- A torch turns on its clip about a swivel. This part makes it click every 45 degrees, both ways alike.
- It should hold at least 30 N mm and let go below 100 N mm.
- Datum: swivel axis, z = 0 on the clip's flat bed, mm.
- Above: the turning disc, PC-ABS, with a groove 1.4 deep between radii 9.6 and 12.2. Eight V notches in its outer wall reach radius 12.8, with flanks at 35 degrees to the tangent.
- Below: the bed, 1.4 thick, with two opposite slots, 2.2 wide, from radius 10.4 to 12.2. They must stop this part from turning.
- It carries none of the torch's weight.
- No grease; dust and light rain.
- One per torch, 50,000 a year.

Separate balls and springs would need several pieces in a groove only 1.4 mm deep. One hoop can be spring and detent together. I mould it in acetal, which slides on PC-ABS without grease and stands repeated bending.

The hoop is 1.2 mm square in section, with an outer radius of 11.6 mm. Two round clicks on opposite sides reach radius 12.7, so each must move in 0.5 mm to leave its notch. By the thin ring formula that takes about 2.4 N, but by then the click rides on the notch's corner, where the slope has run out. The torque peaks as the click comes off the 35° flank, about 0.3 mm in and at about 1.5 N: 2 x 1.5 x 12 x tan 46° = 37 N mm with friction. That is inside the range asked, but near its lower end, and without friction it would be only 25 N mm.

Two keys, 2 mm wide, stand in the bed's slots, square to the clicks. As the clicks go in, the hoop turns oval and the keys move outward, for which the slots leave 0.7 mm. The layout is symmetric, so it feels the same both ways. The strain is about 1%, the most I would allow here.

The model, in CadQuery:

```python
"""Detent ring. A hoop with two clicks and, square to them, two keys. It goes oval to let the clicks out, alike both ways round."""

import cadquery as cq

PLAY = 0.2
RIB_DRAFT = 0.5
RING_R, RING_W, RING_T, RING_GIVE = 11.6, 1.2, 1.2, 0.6  # the swivel's detent ring, and its room to go oval in a groove under the disc
CLICK_D, CLICK_IN, CLICK_PRESS = 2.2, 0.4, 0.1  # each click is drawn pressed into its notch
KEY_W = 2
KEY_H = 1
CLICK_R = RING_R + RING_GIVE + CLICK_IN - CLICK_D / 2  # the middle of a seated click


ring = (
    cq.Workplane("XY")
    .circle(RING_R)
    .extrude(RING_T)
    .polarArray(CLICK_R + CLICK_PRESS, 90, 360, 2)
    .circle(CLICK_D / 2)
    .extrude(RING_T)
    .cut(cq.Workplane("XY").circle(RING_R - RING_W).extrude(RING_T))
)

keys = (
    cq.Workplane("XY")
    .rarray(2 * RING_R - RING_W, 1, 2, 1)
    .rect(RING_W - PLAY, KEY_W)
    .extrude(KEY_H, taper=RIB_DRAFT)
    .mirror("XY")
)

result = ring.union(keys)
```
